- Job: covers the driver board of a joint motor and takes the heat of its transistors.
- Datum: case front z = 0, rear negative; angles from x, y up.
- Seat: z = -27.7, between four lugs with a 61.3 mm bore; M2.5 threads on 52.4 mm at 45°, countersunk screws.
- A bracket lies across the lugs at z = -34.2; stay clear of it.
- Board: 57 mm, rear face z = -28.8; four round notches of 9.2 mm, centred on 55.2 mm at 45°, leave room for screw posts.
- Transistors: two rows, 1 mm high, at y = -6.4 and -16.7, within x = ±12.1. Soft pads, 24.4 x 5.4 x 1.5, must be squeezed by 0.3 mm.
- Power sockets: at 0 and 180°, 9.9 mm wide, 5 mm high, from 19.8 mm radius outward. Their bare pins, at up to 48 V, reach inward to 14.8 mm radius and stand 3.5 mm high. Over each pair a film, 7 x 12 x 0.25, is stuck inside the cover, from 12.7 to 19.7 mm radius.
- Signal sockets: at 69, 90 and 111°, 4.25 mm high, from 23.4 mm radius; plugs are pulled by hand.
- Lamp: x = 12, y = 16.5.
- 3,000 a year.

Heat and height decide this part. It is 6061-T6, which conducts well. A turned disc is hollowed in soft jaws, notched on a fixture, tumbled and anodised.

It ends at z = -34, 0.2 mm short of the bracket. The plate is 1.2 mm thick, so its inside lies 4.0 mm behind the board. The power and signal sockets are taller than that, so the notches cut through plate and wall alike. Each power notch is 10.6 mm wide, 0.35 mm clear on each side. Further in, the plate passes the bare pins at only 0.5 mm, so the cover must never go on without its films. The three signal sockets share one bay from 57 to 123°, with no ribs between, so that fingers reach the plugs.

Over each row of transistors a boss of the pad's outline stands 1.8 mm from the plate. It stops 1.2 mm from the transistors, which squeezes the 1.5 mm pad by 0.3 mm.

The outside is 61.2 mm and drops between the lugs with 0.1 mm of play. Screw posts, 5.6 mm wide, merge with the 1.4 mm wall and pass the board in its notches, 0.4 mm clear at their inner ends. A 2 mm hole shows the lamp.

CAD program (CadQuery, mm):

```python
"""Rear cover."""

from math import cos, hypot, radians, sin
import cadquery as cq

CORNER = 1.6
SUNK = {2: (3.8, 1.2, 1.3), 2.5: (4.7, 1.5, 1.5)}  # DIN 7991 screws: head, its height with the rim, hexagon socket
CLEAR = {2: 2.2, 2.5: 2.7}
HEAD_SUNK = 0.1
SHOULDER = -27.2
DECK = -27.7
COVER_CIRCLE = 52.4
COVER_POST_D = 5.6
COVER_D = 61.2
COVER_BORE = 58.4
COVER_INSIDE = -32.8
COVER_END = -34
COVER_CHAMFER = 0.8
POWER_NOTCH, BAY_R, BAY_ANGLES = (18.9, 10.6), 22.8, (57, 123)  # inner end and width; one bay for the signal plugs, open to a fingertip
PAD, PAD_RADIUS, PAD_SQUEEZE = (24.4, 5.4, 1.5), 1, 0.3  # one on each row of transistors: gap filler of 30 Shore 00, 25 N in all
BOARD_T = 1.6
BOARD_REAR = SHOULDER - BOARD_T
FET = (5.15, 6, 1)
HIGH_Y = -6.4
LOW_Y = -16.7
XT30_ANGLES = (0, 180)
LAMP, LAMP_HOLE = (-12, 16.5), 2
HEAT_BOSS = BOARD_REAR - FET[2] - PAD[2] + PAD_SQUEEZE


def polar(r, angle):
    return r * cos(radians(angle)), r * sin(radians(angle))


def countersink(thread, sunk=HEAD_SUNK):
    """ISO 15065, and so much deeper: where the head's cone, carried on past its rim, meets the face."""
    return thread + 2 * (SUNK[thread][1] + sunk)


def at_z(z):
    return cq.Workplane("XY", origin=(0, 0, z))


def cover_room():
    height = DECK - COVER_INSIDE
    posts = (
        at_z(COVER_INSIDE)
        .polarArray(COVER_CIRCLE / 2 + 2, 45, 360, 4)
        .slot2D(4 + COVER_POST_D, COVER_POST_D)
        .extrude(height)
    )
    # The cutter rounds the corners between the posts and the bore
    return (
        at_z(COVER_INSIDE)
        .circle(COVER_BORE / 2)
        .extrude(height)
        .cut(posts)
        .edges("|Z")
        .filter(lambda e: hypot(e.Center().x, e.Center().y) > COVER_BORE / 2 - 0.1 and abs(e.Center().y) > 10)
        .fillet(CORNER)
    )


def heat_bosses():
    return (
        at_z(COVER_INSIDE)
        .pushPoints([(0, HIGH_Y), (0, LOW_Y)])
        .rect(*PAD[:2])
        .extrude(HEAT_BOSS - COVER_INSIDE)
        .edges("|Z")
        .fillet(PAD_RADIUS)
    )


def signal_bay():
    start, end = BAY_ANGLES
    middle = (start + end) / 2
    outer = COVER_D / 2 + 2
    return (
        at_z(COVER_END)
        .moveTo(*polar(BAY_R, start))
        .threePointArc(polar(BAY_R, middle), polar(BAY_R, end))
        .lineTo(*polar(outer, end))
        .threePointArc(polar(outer, middle), polar(outer, start))
        .close()
        .extrude(DECK - COVER_END)
        .edges("|Z")
        .fillet(CORNER)
    )


def power_notches():
    inner, width = POWER_NOTCH
    outer = COVER_D / 2 + 4
    return (
        at_z(COVER_END)
        .pushPoints([polar((inner + outer) / 2, angle) for angle in XT30_ANGLES])
        .rect(outer - inner, width)
        .extrude(DECK - COVER_END)
        .edges("|Z")
        .fillet(CORNER)
    )


cover = (
    at_z(COVER_END)
    .circle(COVER_D / 2)
    .extrude(DECK - COVER_END)
    .faces("<Z")
    .edges()
    .chamfer(COVER_CHAMFER)
    .cut(cover_room())
)
# The bosses that take the heat of the transistors
cover = cover.union(heat_bosses())
cover = cover.cut(signal_bay()).cut(power_notches())
cover = (
    cover.faces("<Z")
    .workplane(origin=(0, 0, COVER_END))
    .polarArray(COVER_CIRCLE / 2, 45, 360, 4)
    .cskHole(CLEAR[2.5], countersink(2.5), 90)
)
lamp_hole = at_z(COVER_END).moveTo(-LAMP[0], LAMP[1]).circle(LAMP_HOLE / 2).extrude(DECK - COVER_END)
cover = cover.cut(lamp_hole)

result = cover
```
